Under a pool robot turns a brush at about 130 rpm, whose 28 mm core takes six soft wipers that must sweep tile and liner without marking them. Distances are from the brush's axis and, along it, from the robot's middle: the core runs from 3 to 134 mm and has slots with a round bottom, 3.6 mm across and centred at 10.6 mm radius, behind a neck 1.6 mm wide. A collar closes the slots at the core's inner end; at the outer end they stay open toward the housing's end wall, which leans from 134.6 mm at the axis to 133.7 mm at the roof. The pool floor is 31.3 mm from the axis and the housing's roof 34.2 mm. Each robot uses twelve wipers, so 360,000 a year.

To wipe without scratching, the strip has to bend rather than press, which makes it a TPE moulding. It reaches 32.8 mm from the axis: 1.5 mm past the floor, so it always touches, and 1.4 mm short of the roof.

A round bead along its root, a little over the slot's 3.6 mm, slides in from the core's end and cannot pull out through the 1.6 mm neck. The strip is 129 mm long, which leaves 1 mm at each end of the core. Inward the collar stops it. Outward only the bead's tight fit holds it: should it creep, its tip rubs on the housing's end wall after 0.7 mm, which wears the tip but keeps the strip in its slot.

The blade is only 1.5 mm thick. Ten cross ribs, 3.8 mm thick, carry it outward, and nine windows between them soften it and let water through. A round edge of 2.6 mm does the wiping, with no sharp corner to wear or mark. The mould parts in the blade's plane, so it needs no slides.

The model, in CadQuery:

```python
"""Brush strip."""

import math
import cadquery as cq

PITCH = 10.5
TRACK_WEB = 4
LUG_H = 6.5
WHEEL_TEETH = 28
WHEEL_R = WHEEL_TEETH * PITCH / (2 * math.pi)
TREAD = TRACK_WEB / 2 + LUG_H
WHEEL_Z = WHEEL_R + TREAD
MODULE = 1.5
RING_TEETH = 49
PINION_TEETH = 17
BRUSH_Z = WHEEL_Z - MODULE * (RING_TEETH - PINION_TEETH) / 2
CORE_D = 28
CORE_IN = 3
CORE_OUT = 134
BEAD_D = 3.6
BEAD_R = 10.6
STRIP_T = 1.6
STRIP_BEND, STRIP_RIBS, STRIP_EDGE = 1.5, 10, 2.6  # the blades reach this far past the floor, which bends them


def make_brush_strip():
    """Soft ladder of ribs under a round edge, with a bead that slides into the core."""
    length, edge = CORE_OUT - CORE_IN - 2, BRUSH_Z + STRIP_BEND - STRIP_EDGE / 2
    middle, pitch = ((CORE_D / 2 + edge) / 2, CORE_IN + 1 + length / 2), length / STRIP_RIBS

    base = cq.Workplane("XY", origin=(0, 0, CORE_IN + 1))
    bead = base.center(BEAD_R, 0).circle(BEAD_D / 2 + 0.04).extrude(length)
    web = base.center((BEAD_R + edge) / 2, 0).rect(edge - BEAD_R, STRIP_T - 0.1).extrude(length)
    lip = base.center(edge, 0).circle(STRIP_EDGE / 2).extrude(length)

    ribs = (
        cq.Workplane("XZ", origin=(middle[0], 0, middle[1]))
        .rarray(1, pitch, 1, STRIP_RIBS)
        .box(edge - CORE_D / 2 - 4, 2.4, 2 * 1.9)
    )
    windows = (
        cq.Workplane("XZ", origin=(middle[0] + 1, 0, middle[1]))
        .rarray(1, pitch, 1, STRIP_RIBS - 1)
        .box(edge - CORE_D / 2 - 8, pitch - 7, 2)
        .edges("|Y")
        .fillet(1)
    )
    return web.union(bead).union(lip).union(ribs).cut(windows)


result = make_brush_strip()
```
